This hub joins a robotic mower's drive wheel to its gearbox shaft. Distances run outward from the shaft's 25 mm shoulder: the shaft is 19 mm in diameter and 44 long, with a 6 mm key from 8 to 40 whose top lies 12 mm off the axis, and an M6 bolt with a 30 mm washer in its end; the wheel's 4 mm plastic web seats at 36, with a 40.3 mm bore and six 5.5 mm holes on a 64 mm circle, and a loose 4 mm clamp plate with a 40.5 mm bore lies outside it. Screw heads on the gearbox come within 28 mm of the axis up to 3 mm past the shoulder; the peak torque is 45 N m, the wheel load 350 N at 54 mm, the surroundings wet grass, and the yearly number 1,000.

Torque comes in through a key and leaves through six screws into plastic, so the hub needs a long bore and a broad face. It is turned from 6061-T6 bar, then broached and tapped; at 1,000 a year that needs no casting tool.

The body is 40 mm across and 45 long. It stands 1 mm past the shaft's end, so the end washer clamps it against the shoulder. The key's force is 45 / 0.0095 = 4.7 kN, and over 32 × 2.5 mm of keyway side that is 59 MPa, well below the alloy's yield.

An 80 × 10 mm flange backs the web at 36 mm. Its M5 threads are two diameters deep, and each screw answers for 45 / 0.032 / 6 = 234 N. Beyond the flange the 40 mm body runs on for 9 mm as a spigot that centres the web and the clamp plate. The flange starts at 26 mm, well clear of the gearbox's screw heads.

CAD program (CadQuery, mm):

```python
"""Wheel hub."""

import cadquery as cq

TRACK = 900
WHEEL_WEB = -18
WHEEL_PCD, HUB_D, HUB_FLANGE, HUB_START, HUB_L = 64, 40, (80, 10), 396, 45
AXLE_D = 19
KEY_W = 6

KEY_TOP = AXLE_D / 2 + 2.5
HUB_SEAT = TRACK / 2 + WHEEL_WEB - HUB_START
WHEEL_HUB = [(AXLE_D / 2, 0.5), (AXLE_D / 2 + 0.5, 0), (HUB_D / 2 - 1, 0), (HUB_D / 2, 1), (HUB_D / 2, HUB_SEAT - HUB_FLANGE[1]), (HUB_FLANGE[0] / 2, HUB_SEAT - HUB_FLANGE[1]),
             (HUB_FLANGE[0] / 2, HUB_SEAT), (HUB_D / 2, HUB_SEAT), (HUB_D / 2, HUB_L - 1), (HUB_D / 2 - 1, HUB_L), (AXLE_D / 2 + 0.5, HUB_L), (AXLE_D / 2, HUB_L - 0.5)]


def make_wheel_hub():
    hub = cq.Workplane("XZ").polyline(WHEEL_HUB).close().revolve(360, (0, 0, 0), (0, 1, 0))
    keyway = cq.Workplane("XY").box(KEY_TOP + 0.3, KEY_W, HUB_L, centered=(False, True, False))
    holes = cq.Workplane("XY").polarArray(WHEEL_PCD / 2, 0, 360, 6).circle(2.5).extrude(HUB_L)
    return hub.cut(keyway).cut(holes)


result = make_wheel_hub()
```
